The plastic side wall of a robot's console tower is wide and flexible, and its steel frame stands well inside it. This part reaches from frame to wall and keeps the wall from being pushed in or pulled out. Distances are from the tower's centre line.

- Frame side: 1.9 mm steel, outer face at 128 mm, with a slot 16.2 mm high and 2.1 mm wide to locate the part.
- Wall: inner face at 247 mm. A 20 mm plastic block bonded to it has an M4 thread at 237 mm, pointing to the rear.
- The wall slides on from the front. A strip on its inside passes the part's end, reaching in to 245 mm.
- The wall is formed hot, so the block can be 0.5 mm out of place.
- 50 N by hand, in or out.
- 1,200 a year.

A flat strip standing upright, with its face towards the block, takes the wall's push and pull along its own length. Steel sheet of 1.9 mm is enough: 30 mm high and free at one end, it would buckle at about π² × 210,000 × 17.1 / (4 × 109²) = 750 N, against 50.

It is laser cut from S355 and welded to the frame. A tab 16 mm high sits in the frame's slot, so height and position need no measuring.

The arm ends at 244 mm, which lets the wall's strip slide past with 1 mm to spare, and its end corners are rounded to 6 mm. At 237 mm it has a 5.5 mm hole. An M4 screw has 0.75 mm of play there, more than the block's error. The hole leaves 4.2 mm of steel at the end.

CAD program (FreeCAD, mm):

```python
"""Side arm. Tabbed and welded into a side of the frame, it holds a block on the front shell's side against a push or a pull. Its own x runs outward from the tower's centre line, and its y is up."""

import FreeCAD as App
import Part
from FreeCAD import Vector

WALL = 3  # ABS covers
SHEET = 1.9
CLEAR = {3: 3.4, 4: 4.5, 5: 5.5, 6: 6.6}  # ISO 273
WIDTH = 500
FRAME_X = 128
BLOCK = 20
SIDE_ARM_HEIGHT = 30
SIDE_ARM_TAB = 16
SIDE_BLOCK_X = WIDTH / 2 - WALL - BLOCK / 2

end = SIDE_BLOCK_X + 7  # the seam strip passes it
arm = Part.makeBox(end - FRAME_X, SIDE_ARM_HEIGHT, SHEET, Vector(FRAME_X, -SIDE_ARM_HEIGHT / 2, 0))
corners = [e for e in arm.Edges if e.BoundBox.XMin > end - 0.01 and e.BoundBox.YLength < 0.01]
arm = arm.makeFillet(6, corners)

tab = Part.makeBox(SHEET, SIDE_ARM_TAB, SHEET, Vector(FRAME_X - SHEET, -SIDE_ARM_TAB / 2, 0))
arm = arm.fuse(tab).removeSplitter()

bore = Part.makeCylinder(CLEAR[5] / 2, SHEET + 2, Vector(SIDE_BLOCK_X, 0, -1))
arm = arm.cut(bore)

result = arm
Part.show(result)
```
